Design the foot that joins a trestle's leg to a concrete floor. The trestle carries heavy beams while a press works on them from above.

Take the leg's centre as datum. The leg is an H of 150 x 150 mm overall. Its web is 14 mm thick and lies on the centre line; its two flanges are 7 mm thick, with 136 mm clear between them. The open bays face inboard and outboard. The foot is welded under it and held by M20 floor anchors, whose nuts are tightened with the leg in place.

The press puts up to 175 kN straight down on one leg. Moving machinery passes 135 mm outboard of the centre. Dry hall with grinding dust; 720 pieces a year.

The load is almost pure compression, so the foot only has to spread it and give the anchors a place. A flat plate of S235, 220 x 200 x 10 mm, is laser-cut with its holes and needs no further work.

The plate stands 35 mm and 25 mm beyond the leg, which leaves room for a fillet weld all round and stays inside the 135 mm limit.

If the load spreads 20 mm to each side of the leg's walls, it covers about 19,000 mm², or 9 MPa on the concrete. Bending in that 20 mm strip is 9.1 x 20² / 2 / 16.7 = 109 MPa, so 10 mm is enough.

Two 22 mm holes lie 84 mm apart, one in each open bay of the H. There the nuts clear the web, and a spanner comes in from the side.

The model, in build123d:

```python
"""Trestle foot."""

from build123d import *

CLEAR = {4: 4.5, 5: 5.5, 6: 6.6, 8: 9, 10: 11, 12: 13.5, 16: 17.5, 20: 22}  # ISO 273 clearance holes
FOOT, FOOT_ANCHORS = (220, 200, 10), 84


def pair(w, v=0):
    return [(-w / 2, v), (w / 2, v)]


def slab(w, h, t, at=(0, 0), z=0, corner=0, mode=Mode.ADD):
    with BuildSketch(Plane.XY.offset(z)) as outline:
        with Locations(at):
            RectangleRounded(w, h, corner) if corner else Rectangle(w, h)
    extrude(outline.sketch, t, mode=mode)


def holes(d, spots, plane=Plane.XY, depth=100):
    with BuildSketch(plane) as circles:
        with Locations(*spots):
            Circle(d / 2)
    extrude(circles.sketch, depth, mode=Mode.SUBTRACT)


with BuildPart() as foot:
    slab(*FOOT)
    holes(CLEAR[20], pair(FOOT_ANCHORS))

result = foot.part
```
